Background: a fitter turns the screw of a flaring tool with a rod through its head.

What the rod has to do:
- Pass through a 6.7 mm cross hole in a head 15 mm across. The hole's mouths are countersunk to 9 mm.
- Carry 6 N m, with no more than 80 N from each hand.
- Slide to one side for work near a wall, where one hand gives the whole torque.
- Never come out of the head in use.
- Stow in a tray 200 mm long, lying along the tool.
- Survive damp vans.

It is fitted at a bench with a small press. The yearly need is 5,000.

A rod 146 mm long lets the hands sit about 130 mm apart: 6 N m/0.13 m = 46 N each, and it fits the tray easily. At 6.5 mm it slides in the 6.7 mm hole. The worst bending comes with all the torque on one side: 6000 N mm/27 mm³ = 220 MPa, which tempered 42CrMo4 carries with a good margin.

To keep the rod in the head, a ball punch spreads it to 7.7 mm wide, 6.5 mm from each end. That is 1 mm more than the hole. One end at least must be pinched after fitting; doing both then lets a plain, straight blank go through from either side.

The blank is cut from wire with its ends rounded for the hand. It is zinc-plated before the pinching, since a chrome layer would crack where the steel spreads.

The part in CadQuery (millimetres):

```python
"""T-bar."""

import cadquery as cq

ROD_D, ROD_L, ROD_END_R = 6.5, 146, 2.5
PINCH_FROM_END, PINCH_W, PINCH_L, PINCH_DEPTH, PUNCH_R = 6.5, 7.7, 12, 1.5, 6.5


def t_bar_blank():
    return (
        cq.Workplane("XY")
        .cylinder(ROD_L, ROD_D / 2)
        .rotate((0, 0, 0), (0, 1, 0), 90)
        .edges("%CIRCLE")
        .fillet(ROD_END_R)
    )


def make_t_bar():
    stretch = cq.Matrix([
        [PINCH_L / 2, 0, 0, 0],
        [0, PINCH_W / 2, 0, 0],
        [0, 0, ROD_D / 2 - 0.3, 0],
    ])
    ball = cq.Workplane("XY").sphere(1, direct=(1, 0, 0)).val()
    swelling = cq.Workplane(obj=ball.transformGeometry(stretch))
    punch = cq.Workplane("XY").sphere(PUNCH_R, direct=(1, 0, 0))

    rod = t_bar_blank()
    pinch_x = ROD_L / 2 - PINCH_FROM_END
    for x in (-pinch_x, pinch_x):  # a ball punch spreads each end wider than the cross hole
        rod = rod.union(swelling.translate((x, 0, 0)))
        rod = rod.cut(punch.translate((x, 0, ROD_D / 2 - PINCH_DEPTH + PUNCH_R)))
    return rod


result = make_t_bar()
```
